A belt drives the cutter of a wire cutting machine through a short shaft behind the 8 mm front plate. This part holds that shaft's bearings. Lengths count rearward from the plate's rear face.

- Plate: a 27 mm bore on the shaft's axis, of which the cutter fills the front 4 mm. Two M5 threads, 23 mm above and below the axis.
- Bearings: two of 12 × 24 × 6 mm, at 8 to 14 mm and 62 to 68 mm, with a spacer between their outer rings.
- The shaft goes in from the rear, head first. The head is 18 mm across and turns just ahead of the first bearing.
- The pulley starts at 73 mm.
- Load: the belt pulls sideways with up to 350 N (18 N·m at 51 mm radius), at 82 mm.
- The shaft must line up with the cutter's crank each time the cutter is refitted.
- 500 a year, for a dry workshop.

Alignment comes first. A 26.98 mm pilot enters the same plate bore as the cutter, and its 3.5 mm length leaves 0.5 mm between the two. Both bearings sit in one 24 mm bore, cut in one pass.

A lip with a 21 mm hole stops the front bearing's outer ring and lets the 18 mm head through. A circlip groove behind the rear bearing closes the stack. The body ends at 72 mm, 1 mm short of the pulley.

The belt's pull tips the housing about its flange: 350 × 82 = 28.7 N·m. The flange is 34 mm wide, so the two M5 screws hold this at 17 mm from its edge, with 28,700 / 17 / 2 = 840 N each.

The tube is 32 mm outside, with 4 mm walls. At the front bearing it bends to 350 × 74 / 2,200 = 12 MPa, so aluminium will do. It is turned from a billet, and the flange is milled to two ears.

CAD program (FreeCAD, mm):

```python
"""Drive housing. One bore H7 for both bearings 6901 of the cutter's drive shaft, between a lip and a circlip.
z runs rearward from the plate's front face, so it is 8 more than the brief's lengths; x points up."""

from math import sqrt

import FreeCAD as App
import Part
from FreeCAD import Vector

CLEARANCE = {3: 3.4, 4: 4.5, 5: 5.5, 6: 6.6}
BEARINGS = {"688": (8, 16, 5), "694": (4, 11, 4), "F6800": (10, 19, 5), "6901": (12, 24, 6)}
BORE_RING_GROOVE = (25.2, 1.3)
SLIP = 0.02
LEAD_IN = 0.3
CHAMFER = 0.5
PLATE_T = 8
SLEEVE_BACK = 4
PILOT_D = 27
DRIVE_BEARING_Y = 16
DRIVE_BEARING_END = 76
DRIVE_HOUSING_BACK = 80
DRIVE_SCREW_Z = 23
DRIVE_HOUSING_D, DRIVE_LIP_D, DRIVE_EAR_T, DRIVE_EAR_L, DRIVE_EAR_W = 32, 21, 6, 59, 34


def half_section(*corners):
    """What a turned piece is revolved from: corners (diameter, z)."""
    points = [Vector(d / 2, 0, z) for d, z in corners]
    return Part.Face(Part.makePolygon(points + points[:1]))


def drill(shape, z, points, d, depth):
    """Holes into the face at z; a negative depth, into a face that looks the other way."""
    base = min(z, z - depth)
    return shape.cut([Part.makeCylinder(d / 2, abs(depth), Vector(x, y, base)) for x, y in points])


def lead_in(shape, z, points, d):
    """Chamfers the mouths of holes."""
    return shape.cut([Part.makeCone(d / 2 - LEAD_IN, d / 2 + LEAD_IN, 2 * LEAD_IN, Vector(x, y, z - 2 * LEAD_IN))
                      for x, y in points])


def shaft_end(d, z, way):
    """Corners of a chamfered end, in rising z; way is 1 at the upper end."""
    return [(d, z - way * CHAMFER), (d - 2 * CHAMFER, z), (0, z)][::way]


outside, (groove_d, groove_w) = BEARINGS["6901"][1], BORE_RING_GROOVE

body = half_section(*shaft_end(PILOT_D - SLIP, SLEEVE_BACK + 0.5, -1), (PILOT_D - SLIP, PLATE_T), (DRIVE_HOUSING_D, PLATE_T),
                    *shaft_end(DRIVE_HOUSING_D, DRIVE_HOUSING_BACK, 1))
body = body.revolve(Vector(0, 0, 0), Vector(0, 0, 1), 360)

# Ears: a disc with two flats
r, y = DRIVE_EAR_L / 2, DRIVE_EAR_W / 2
x = sqrt(r**2 - y**2)
a, b, c, d = [Vector(u, v, PLATE_T) for u, v in ((x, -y), (x, y), (-x, y), (-x, -y))]
ears = Part.Wire([
    Part.Arc(a, Vector(r, 0, PLATE_T), b).toShape(),
    Part.LineSegment(b, c).toShape(),
    Part.Arc(c, Vector(-r, 0, PLATE_T), d).toShape(),
    Part.LineSegment(d, a).toShape(),
])
ears = Part.Face(ears).extrude(Vector(0, 0, DRIVE_EAR_T))

part = body.fuse(ears).removeSplitter()
part = drill(part, DRIVE_HOUSING_BACK, [(0, 0)], DRIVE_LIP_D, DRIVE_HOUSING_BACK)
part = drill(part, DRIVE_HOUSING_BACK, [(0, 0)], outside, DRIVE_HOUSING_BACK - DRIVE_BEARING_Y)
part = lead_in(part, DRIVE_HOUSING_BACK, [(0, 0)], outside)
part = drill(part, DRIVE_BEARING_END, [(0, 0)], groove_d, -groove_w)
part = drill(part, PLATE_T, [(side * DRIVE_SCREW_Z, 0) for side in (-1, 1)], CLEARANCE[5], -DRIVE_EAR_T)

result = part.removeSplitter()
Part.show(result)
```
